A loading port needs a sliding door blade that shuts off an opening 254 mm wide and 320 mm high. Measure from the sill and the opening's centre line.

The blade runs vertically in two plastic guides. Their inner faces are 127.5 mm from the centre line, their grooves are 3.6 mm wide with floors at 135 mm, and they reach from 8 mm below the sill to 640 mm above it. An air cylinder stands above, with its M6 rod end 17 mm behind the blade's front face. It moves the blade 320 mm with 60 N. When open, the rod's fixing point is 658 mm above the sill.

A rubber closing edge, 250 mm long and 30 mm high, grips the lowest 10 mm of a 3 mm sheet. It must be level with the top of the opening when open and touch the sill when shut. Behind the blade 30 mm is free. Clean air, 60 a year.

The blade should be light, because its weight adds to what lands on a wrist. I cut it from 3.04 mm 5052 aluminium, fold it once and anodise it. That sheet runs in the 3.6 mm grooves with 0.3 mm on each face, and it suits the rubber edge.

It is 267 mm wide, which leaves 1.5 mm to each groove floor and keeps 6 mm of blade in each guide.

The cylinder pulls behind the blade, so the top is folded back into a 26 mm lip with a 6.6 mm hole 17 mm behind the front face. When the door shuts, this lip sinks between the guides, which are 255 mm apart. The lip and the strip under its bend are therefore only 250 mm wide.

The bend has a 4 mm inner radius. Even if just 40 mm of the lip works, 60 N at 15.5 mm gives about 15 MPa.

The blade is 318 mm high. With the rubber on, it ends level with the top of the opening when raised.

The part in FreeCAD (millimetres):

```python
"""Shutter, upright: x from the opening's centre line, y from the blade's front face backward, z from the top of its lip, which is 658 above the sill when open.

PORT_OPENING and SHUTTER_TOP are heights over the floor, where the sill is at 920; SHUTTER_Y and CYLINDER_Y are depths from the machine's front face.
"""

from math import cos, radians, sin

import FreeCAD as App
import Part
from FreeCAD import Vector

Y = Vector(0, 1, 0)
Z = Vector(0, 0, 1)
COVER_T = 3.04
CLEAR = {3: 3.4, 4: 4.5, 5: 5.5, 6: 6.6, 8: 9, 10: 11}


def size(span):
    return span[1] - span[0]


def about(width, centre=0):
    return centre - width / 2, centre + width / 2


PORT_WIDTH = 254
PORT_OPENING = (920, 1240)
SHUTTER_WIDTH = 267
SHUTTER_TOP = 1578
SHUTTER_Y = 35
SHUTTER_LIP = 26
SHUTTER_BEND = 4
EDGE_LENGTH = PORT_WIDTH - 4
EDGE_HEIGHT = 30
EDGE_GRIP = 10
CYLINDER_Y = 52


def block(xs, ys, zs):
    return Part.makeBox(size(xs), size(ys), size(zs), Vector(xs[0], ys[0], zs[0]))


def drill(shape, diameter, place, along, depth):
    return shape.cut(Part.makeCylinder(diameter / 2, depth, place, along))


def flange(corner, out, up, length, height, t, radius):
    """A bend of 90 degrees, and its leg. corner: the middle of the sharp outer edge; out: the leg's outer side; up: the way it runs."""
    inner = radius
    outer = inner + t
    along = out.cross(up)
    start = corner - along * (length / 2)

    def at(x, y):
        return start + out * x + up * y

    def bend(r, angles):
        points = [at(-outer + r * cos(radians(a)), outer + r * sin(radians(a))) for a in angles]
        return Part.Arc(*points).toShape()

    leg = Part.makePolygon([at(0, outer), at(0, height), at(-t, height), at(-t, outer)])
    root = Part.makeLine(at(-outer, t), at(-outer, 0))
    face = Part.Face(Part.Wire([bend(outer, (-90, -45, 0)), *leg.Edges, bend(inner, (0, -45, -90)), root]))
    return face.extrude(along * length)


root = -SHUTTER_BEND - COVER_T
piece = block(about(SHUTTER_WIDTH), (0, COVER_T), (PORT_OPENING[1] + EDGE_HEIGHT - EDGE_GRIP - SHUTTER_TOP, root - 4))
piece = piece.fuse(block(about(EDGE_LENGTH), (0, COVER_T), (root - 4, root)))
piece = piece.fuse(flange(Vector(0, 0, 0), Z, Y, EDGE_LENGTH, SHUTTER_LIP, COVER_T, SHUTTER_BEND))
piece = piece.removeSplitter()
piece = drill(piece, CLEAR[6], Vector(0, CYLINDER_Y - SHUTTER_Y, 0), -Z, COVER_T)

result = piece
Part.show(result)
```
